Three cast lid sections stand end to end over a drive housing. A gasket is needed in each of the two seams, against water and greasy slurry.
- Datum: the lid's centre line, at the height of its lower face.
- Lid section: 162 mm wide and 10 mm high, with a hood of 42 mm radius centred 2 mm below the datum.
- Hollow: 133 mm wide and 5 mm high, joined to a tunnel of 38 mm radius centred 3 mm below the datum.
- The seams close to 0.8 mm.
- Two M4 rods, 27 mm either side of centre and 16 mm up, pass through the hollow and draw all sections together. Each has a proof load of 3.9 kN.
- Yearly need: 200.

The rods set the limit: whatever force squeezes the rubber, two M4 threads must carry it. The gasket follows the lids' section and covers about 1,000 mm².

I choose 1 mm NBR sheet, which the 0.8 mm gap squeezes by a fifth. In a soft 40 Shore A grade this should take about 3 MPa, so 3 kN in all and 1.5 kN a rod, well under proof load. A much harder sheet would use up that margin.

The outer edge lies 0.3 mm inside the lids before squeezing. The inner edge follows the hollow, so the rods pass without holes in the gasket. The flat shape is laser cut, which needs no die for 200 pieces.

CAD program (build123d, mm):

```python
"""Seam gasket."""

from build123d import *

BODY_W = 162
LID_TOP, LID_T = 144, 10
LID_Z = LID_TOP - LID_T
GASKET_T = 1
GASKET_INSET = 0.3
WALL = 5
CAST_R = 2
HOOD_R = 42
HOOD_Z = 132
TUNNEL_R = 38
TUNNEL_Z = 131
LID_POCKET_X = 66.5
UP = (0, 0, 1)


def seam_outline():
    """The lids' section at a seam: x across, y up. The brief's datum is x = 0, y = LID_Z."""
    with BuildSketch() as seam:
        for centre, radius, wide, high, mode in ((HOOD_Z, HOOD_R - GASKET_INSET, BODY_W - 2 * GASKET_INSET, LID_T - GASKET_INSET, Mode.ADD), (TUNNEL_Z, TUNNEL_R, 2 * LID_POCKET_X, LID_T - WALL, Mode.SUBTRACT)):
            with Locations((0, centre)):
                Circle(radius, mode=mode)
            with Locations((0, LID_Z)):
                Rectangle(wide, 2 * high, mode=mode)
        split(bisect_by=Plane.XZ.offset(-LID_Z), keep=Keep.BOTTOM)
        fillet([v for v in seam.vertices() if v.Y > LID_Z + 1 and (abs(v.X) > LID_POCKET_X - 1) == (v.Y < LID_TOP - 1)], CAST_R)
    return seam.sketch


with BuildPart() as gasket:
    extrude(seam_outline(), GASKET_T, dir=UP)

result = gasket.part
```
